- Needed: 600 a year, two for each folding oud stand.
- It lies between a wooden stand frame and the varnished back of an oud, which it must not scratch or dent.
- It is glued to the frame's edge, which is 15 mm wide. Both long borders of that edge are rounded to 1.5 mm, which leaves 12 mm flat. Seen from the side (x to the rear, y up from the floor, in mm), the edge runs from (-26, 138) to (199, 679). Its corners are (-17, 165), (0, 120), (111, 98.5), (248, 207), (248, 450) and (183, 640), rounded to 6, 8, 125, 160, 500 and 30 mm.
- The instrument weighs up to 1.2 kg and rests on two of these. It is lifted in and out daily.
- Up to 5 mm of padding fits under the instrument.

Varnish wants something soft with no hard grit or plasticiser in it, so I use felt. Rubber or soft plastic can mark a varnished surface that leans on it for months.

A 3 mm sheet stays inside the 5 mm allowed and still bends round the 6 mm tip. The load is only about 6 N on each strip, so more thickness would add nothing but wobble.

The strip is 15 mm wide, flush with the frame on both sides, and about 810 mm long. The glue holds it on the 12 mm of flat; the last 1.5 mm on each side stands free over the frame's rounding and keeps the wood there covered. One length covers the tip, the cradle and the upright, so no joint can lift where the bowl slides over it. It is cut straight from sheet and takes its curves as it is glued on, which needs no shaped cutter.

CAD program (CadQuery, mm):

```python
"""Liner. Felt over the tip, the cradle and the upright."""

import math

import cadquery as cq

FRAME_T = 15
FELT_T = 3
CRADLE = [(-26, 138, 0), (-17, 165, 6), (0, 120, 8), (111, 98.5, 125), (248, 207, 160), (248, 450, 500), (183, 640, 30), (199, 679, 0)]  # x, y, radius


def rounded_path(corners, offset=0):
    """Points of the rounded path, moved to its left: start, then three per arc, then end."""
    points = [cq.Vector(x, y) for x, y, _ in corners]
    directions = [(b - a).normalized() for a, b in zip(points, points[1:])]
    normals = [cq.Vector(-d.y, d.x) for d in directions]

    path = [points[0] + normals[0] * offset]
    for i in range(1, len(corners) - 1):
        d1, d2 = directions[i - 1], directions[i]
        n1, n2 = normals[i - 1], normals[i]
        radius = corners[i][2]
        setback = radius * math.tan(d1.getAngle(d2) / 2)
        turn = math.copysign(radius, d1.cross(d2).z)  # positive to the left
        start = points[i] - d1 * setback
        end = points[i] + d2 * setback
        n_mid = (n1 + n2).normalized()
        middle = start + n1 * turn - n_mid * turn
        path += [start + n1 * offset, middle + n_mid * offset, end + n2 * offset]
    path.append(points[-1] + normals[-1] * offset)
    return [(p.x, p.y) for p in path]


def draw(sketch, path):
    """Lines and arcs from the current point, path[0], to the end of the path."""
    for i in range(1, len(path) - 1, 3):
        sketch = sketch.lineTo(*path[i]).threePointArc(path[i + 1], path[i + 2])
    return sketch.lineTo(*path[-1])


path = rounded_path(CRADLE)
felt = rounded_path(CRADLE, FELT_T)[::-1]

profile = draw(cq.Workplane("XY").moveTo(*path[0]), path)
profile = draw(profile.lineTo(*felt[0]), felt).close()
liner = profile.extrude(FRAME_T)

result = liner
```
